Motor vibration spoils recorded video. On this small multirotor the recording camera therefore sits on a shelf carried only by three rubber balls, 8 mm above the deck.

- Balls, in mm from the middle motors' line and the centre line: (75, ±20) and (119.5, 0). Each has a 6.5 mm neck, 1.6 mm long, and a 9.5 mm flange that is pulled through from below.
- The camera weighs 40 g and is held by a strap up to 25 mm wide. Landings reach 10 g.
- The shelf pitches 2.5° and rolls 5° about the front ball. Another camera's flat top lies 3.2 mm below it, from 97 to 108 and 14 mm to each side.
- Nothing may tie it rigidly to the deck. For a slack safety tie the deck has a 4.5 mm hole at (74.5, 0), with a window behind it.
- 2,000 a year; light, cheap, used outdoors.

Three supports suggest a T: a bar across the two rear balls, and a 32 mm wide tongue forward to the third. The necks set the thickness at 1.6 mm, and FR4 routed from sheet is ample. In a 10 g landing the camera pushes with 3.9 N, which gives about 4 MPa across the slotted tongue.

Each rear ball sits in an ear of 6.3 mm radius, leaving 3 mm of material round its 6.5 mm hole. No screws are used; the flanges spring open above the plate. A crash can pull them out, so a thin cord is looped round the bar, through the rear end of the middle slot and the deck's tie hole and window, with 5 mm of slack.

Three 29 × 3 mm slots run lengthwise for the strap. They are centred at 93 mm, so the front ball carries 40% of the camera and each rear one 30%.

The underside is flat. Full pitch and roll together lower it about 2.2 mm over the other camera's rear corner, inside the 3.2 mm available. The strap also passes beneath, between the outer slots. At their far edges, 8.5 mm from the centre line, full travel lowers it 1.7 mm and leaves 1.5 mm. The strap must therefore be at most 1 mm thick; a common 2 mm hook-and-loop strap would strike the other camera.

The model, in build123d:

```python
"""Camera shelf."""

from build123d import *

PLATE_T = 1.6
REAR_DAMPER, FRONT_DAMPER = (75, 20), (119.5, 0)
DAMPER_SEAT = 6.5
SHELF_EAR_R, SHELF_BLEND = 6.3, 2
SHELF_EDGE = [(REAR_DAMPER[0], 16, 0), (122.5, 16, 7), (127.5, 0, 30)]
SHELF_SLOT_X, SHELF_SLOT_PITCH, SHELF_SLOT_COUNT, SHELF_SLOT = 93, 7, 3, (29, 3)
NEAR = 0.001


def mirrored(points):
    """The right side's counterparts of points or corners on the left; those on the centre line have none."""
    return [(x, -y, *rest) for x, y, *rest in reversed(points) if y]


def both_sides(points):
    return [*points, *mirrored(points)]


DAMPERS = both_sides([REAR_DAMPER, FRONT_DAMPER])


def outline(corners):
    """The face inside a list of rounded corners."""
    with BuildSketch(mode=Mode.PRIVATE) as shape:
        with BuildLine():
            FilletPolyline([(x, y) for x, y, _ in corners], radius=[r for _, _, r in corners], close=True)
        make_face()
    return shape.sketch


with BuildPart() as shelf:
    with BuildSketch() as edge:
        add(outline(both_sides(SHELF_EDGE)))
        with Locations((REAR_DAMPER[0], 0)):
            SlotCenterToCenter(2 * REAR_DAMPER[1], 2 * SHELF_EAR_R, rotation=90)
        fillet([v for v in edge.vertices() if abs(v.X - REAR_DAMPER[0] - SHELF_EAR_R) < NEAR and abs(v.Y) < REAR_DAMPER[1] - NEAR], SHELF_BLEND)
        with Locations((SHELF_SLOT_X, 0)), GridLocations(0, SHELF_SLOT_PITCH, 1, SHELF_SLOT_COUNT):
            SlotOverall(*SHELF_SLOT, mode=Mode.SUBTRACT)
    extrude(amount=PLATE_T)
    with Locations(Plane.XY.offset(PLATE_T)), Locations(*DAMPERS):
        Hole(DAMPER_SEAT / 2)

result = shelf.part
```
